This is the foot of a palm-sized desk stapler, 200,000 a year, and it must stay within 70 × 30 mm on the desk. Measured from its front end and from the desk, it carries a steel anvil (7 × 14 × 0.6 mm, face at 7.2 mm high, centred 10.1 mm back) whose two grooves bulge 1.35 mm below the face and whose two 2.4 mm wide tabs fold under a deck 3.0 mm thick. It also seats a lift spring of 7 mm diameter, 33.5 mm back and 3 mm high, leaning 5° rearward, and holds a 15 mm wide arm on a 2.5 mm pin at 53 mm back and 11 mm high. The pin is 19 mm long under a head of 4.6 × 1 mm, and neither end may stand out. It is held by a knurl, 1.6 mm long under the head, which is pressed into one cheek and whose crests stand 0.2 mm over the cheek's hole. The arm's heels come to rest on a level 5.5 mm high. The anvil takes 150 N and the hinge 35 N.

Light weight, many seats and this volume point to one ABS injection moulding, hollow below, with a slide for each hinge hole.

The deck is 3.0 mm thick and the floor behind it 2 mm. The anvil's bed is 0.6 mm deep, so its face lies flush, and it follows the backs of the grooves to support them. Ribs 1.2 mm thick, at 7 and 13.5 mm, run down to the desk close to the anvil's front and rear edges and carry the 150 N.

The cheeks stand 15.1 mm apart at their feet and, with their draft, 15.2 mm at the pin, which leaves the arm 0.2 mm there. Each is 3.8 mm thick with a recess of 5 mm diameter, which hides the pin's ends and leaves 1.7 mm of wall. Half of 35 N on that wall is 17.5 / (2.5 × 1.7) = 4 MPa.

The spring's pocket is 8 mm wide, with its floor tilted 5° to square the spring's seat.

The part in FreeCAD (millimetres):

```python
"""Base."""

import FreeCAD as App
import Part
from FreeCAD import Vector
from math import asin, atan, copysign, cos, hypot, radians, sin, tan

STAPLE_PITCH = 0.5
BASE_L, BASE_W, BASE_CORNER, BAND_H, BASE_H, DRAFT = 60.5, 26, 1.5, 2, 5.5, 0.6
DECK_L, DECK_H, DECK_INSET, WAIST_INSET = 21.5, 7.2, 2.4, 0.9
WALL, DECK_UNDER, RIB, RIB_XS, POCKET_WALL = 2, 4.2, 1.2, (7, 13.5, 22.5, 46), 1.5
DIMPLE_X, DIMPLE_D, DIMPLE_DEEP = 18, 4.5, 0.2
CHEEK_X0, CHEEK_X1, CHEEK_GAP, CHEEK_T, CHEEK_H = 46.5, 58.5, 15.1, 3.8, 17
HINGE_X = 53
HINGE_Z = 11
RECESS_D = 5
RECESS_Y = 9.3
LIFT_X, LIFT_LEAN, POCKET_D = 33.5, 5, 8
POCKET_Z = 3
ANVIL_L = 7
ANVIL_W = 14
TAB_W = 2.4
GROOVE_Y, GROOVE_R = 3.6, 1.3
GROOVE_DEEP, GROOVE_FALL, GROOVE_RISE, GROOVE_RAMP_L, GROOVE_KNEE = 0.85, 25, 17, 3.1, 1.5  # two ramps meet at that depth, rounded by the knee
ANVIL_T = 0.6
ANVIL_BEND = 0.5
TAB_Y = ANVIL_W / 2 - ANVIL_T - ANVIL_BEND
DRIVE_X = -43
PLATE_T = 1
PLATE_DROP = 0.5
PLATE_X = DRIVE_X - STAPLE_PITCH / 2
FRONT_X = PLATE_X - PLATE_T
CHEEK_HOLE = 2.55
DIP = asin((HINGE_Z - DECK_H) / hypot(FRONT_X, PLATE_DROP)) - atan(PLATE_DROP / -FRONT_X)
ANVIL_X = HINGE_X + DRIVE_X * cos(DIP)
LIFT = App.Placement(Vector(LIFT_X, 0, POCKET_Z), App.Rotation(Vector(0, 1, 0), LIFT_LEAN))


def span(x0, x1, width, z, height, taper=0, y=0):
    """A block on a level rectangle from x0 to x1, narrowing by the taper away from it."""
    half, inset = width / 2, abs(height) * tan(radians(taper))
    block = Part.makeWedge(
        x0, 0, -half, inset - half, x0 + inset,
        x1, abs(height), half, half - inset, x1 - inset,
    )
    block.rotate(Vector(0, 0, 0), Vector(1, 0, 0), copysign(90, height))
    block.translate(Vector(0, y, z))
    return block


def base_plan(inset, z, corner=BASE_CORNER):
    half, end = BASE_W / 2 - inset, BASE_L - inset
    mid = corner * (1 - cos(radians(45)))
    right0 = Vector(BASE_W / 2, -half, z)
    right1 = Vector(end - corner, -half, z)
    end0 = Vector(end, corner - half, z)
    end1 = Vector(end, half - corner, z)
    left1 = Vector(end - corner, half, z)
    left0 = Vector(BASE_W / 2, half, z)
    curves = [
        Part.LineSegment(right0, right1),
        Part.Arc(right1, Vector(end - mid, mid - half, z), end0),
        Part.LineSegment(end0, end1),
        Part.Arc(end1, Vector(end - mid, half - mid, z), left1),
        Part.LineSegment(left1, left0),
        Part.Arc(left0, Vector(inset, 0, z), right0),
    ]
    return Part.Wire([c.toShape() for c in curves])


def base_hollow():
    """The ribbed room under the base."""
    lean = DECK_UNDER * tan(radians(14))
    ceiling = base_plan(WALL + lean, DECK_UNDER, BASE_CORNER - lean)
    hollow = Part.makeLoft([base_plan(WALL, 0), ceiling], True, True)
    hollow = hollow.cut(span(DECK_L - WALL, BASE_L, BASE_W, BASE_H - WALL, WALL))
    for x in RIB_XS:
        hollow = hollow.cut(span(x - RIB / 2, x + RIB / 2, BASE_W, DECK_UNDER, -DECK_UNDER, DRAFT))
    boss_z = POCKET_Z - POCKET_WALL
    boss_r = POCKET_D / 2 + POCKET_WALL
    boss_h = BASE_H - boss_z
    boss = Part.makeCone(boss_r - boss_h * tan(radians(DRAFT)), boss_r, boss_h, Vector(LIFT_X, 0, boss_z))
    hollow = hollow.cut(boss)
    return hollow.makeFillet(0.3, [e for e in hollow.Edges if e.CenterOfMass.z > POCKET_Z])


def hinge_bores(side):
    """The hinge hole and its recess in the cheek on that side."""
    out = Vector(0, side, 0)
    recess = Part.makeCylinder(RECESS_D / 2, BASE_W, Vector(HINGE_X, side * RECESS_Y, HINGE_Z), out)
    hole = Part.makeCylinder(CHEEK_HOLE / 2, CHEEK_T, Vector(HINGE_X, side * CHEEK_GAP / 2, HINGE_Z), out)
    return recess.fuse(hole)


def grooves(grown=0):
    """The two clinching grooves, below the anvil's face. The outer ramp turns a leg in wherever it lands; the inner one lifts it against the paper."""
    rise, fall = radians(GROOVE_RISE), radians(GROOVE_FALL)
    knee = GROOVE_KNEE * tan((rise + fall) / 2)

    def ramp(length, slope):
        return Vector(0, GROOVE_Y + length * cos(slope), -GROOVE_DEEP + length * sin(slope))

    start = ramp(-GROOVE_RAMP_L, -rise)
    up = Vector(0, sin(rise), cos(rise))
    knee0, knee1 = ramp(-knee, -rise), ramp(knee, fall)
    centre = knee0 + up * GROOVE_KNEE
    down = (ramp(0, 0) - centre).normalize()
    floor = Part.Wire([
        Part.LineSegment(start, knee0).toShape(),
        Part.Arc(knee0, centre + down * GROOVE_KNEE, knee1).toShape(),
        Part.LineSegment(knee1, ramp(GROOVE_RAMP_L, fall)).toShape(),
    ])
    r = GROOVE_R + grown
    side0 = start + up * GROOVE_R - Vector(r, 0, 0)
    side1 = start + up * GROOVE_R + Vector(r, 0, 0)
    profile = Part.Wire([
        Part.Arc(side0, start + up * (GROOVE_R - r), side1).toShape(),
        Part.LineSegment(side1, side0).toShape(),
    ])
    groove = floor.makePipeShell([profile], True, False)
    return groove.fuse(groove.mirror(Vector(0, 0, 0), Vector(0, 1, 0)))


cheek = span(CHEEK_X0, CHEEK_X1, CHEEK_T, BASE_H, CHEEK_H - BASE_H, DRAFT, (CHEEK_GAP + CHEEK_T) / 2)
top = max(cheek.Faces, key=lambda f: f.CenterOfMass.z)
cheek = cheek.makeFillet(1.8, [max(top.Edges, key=lambda e: e.CenterOfMass.x)])
outside = max(cheek.Faces, key=lambda f: f.CenterOfMass.y)
cheek = cheek.makeFillet(0.6, [e for e in outside.Edges if e.CenterOfMass.z > BASE_H + 1])

above_lift = Part.makeBox(2 * POCKET_D, 2 * POCKET_D, DECK_H, Vector(-POCKET_D, -POCKET_D, 0))
above_lift.Placement = LIFT
pocket = Part.makeCylinder(POCKET_D / 2, DECK_H, Vector(LIFT_X, 0, 0)).common(above_lift)

band_lean = BAND_H * tan(radians(1.5))
band_top = base_plan(band_lean, BAND_H, BASE_CORNER - band_lean)
base = Part.makeLoft([base_plan(0, 0), band_top], True, True)
shoulder = [base_plan(WAIST_INSET, (BAND_H + DECK_H) / 2), base_plan(DECK_INSET, DECK_H)]
base = base.fuse(Part.makeLoft([band_top, *shoulder], True, False, False, 8))
base = base.cut(span(DECK_L, BASE_L + 1, BASE_W, BASE_H, DECK_H, -5))
base = base.fuse(cheek).fuse(cheek.mirror(Vector(0, 0, 0), Vector(0, 1, 0)))
base = base.cut(base_hollow()).cut(pocket).cut(hinge_bores(1)).cut(hinge_bores(-1))
base = base.cut(Part.makeCylinder(DIMPLE_D / 2, DIMPLE_DEEP, Vector(DIMPLE_X, 0, DECK_H - DIMPLE_DEEP)))

# The anvil's bed, which bears the backs of its grooves too, and the slots for its tabs
anvil = Vector(ANVIL_X, 0, DECK_H)
bed_half = (ANVIL_W + 0.1) / 2
bed = Part.makeBox(ANVIL_L + 0.1, 2 * bed_half, ANVIL_T, anvil - Vector((ANVIL_L + 0.1) / 2, bed_half, ANVIL_T))
bed = bed.makeFillet(0.3, [e for e in bed.Edges if e.BoundBox.ZLength > ANVIL_T / 2])
base = base.cut(bed)
groove_backs = grooves(ANVIL_T)
groove_backs.translate(anvil)
base = base.cut(groove_backs)
for y in (TAB_Y, -bed_half):
    corner = Vector(ANVIL_X - (TAB_W + 0.3) / 2, y, DECK_UNDER)
    base = base.cut(Part.makeBox(TAB_W + 0.3, bed_half - TAB_Y, DECK_H - DECK_UNDER, corner))

result = base.removeSplitter()
Part.show(result)
```
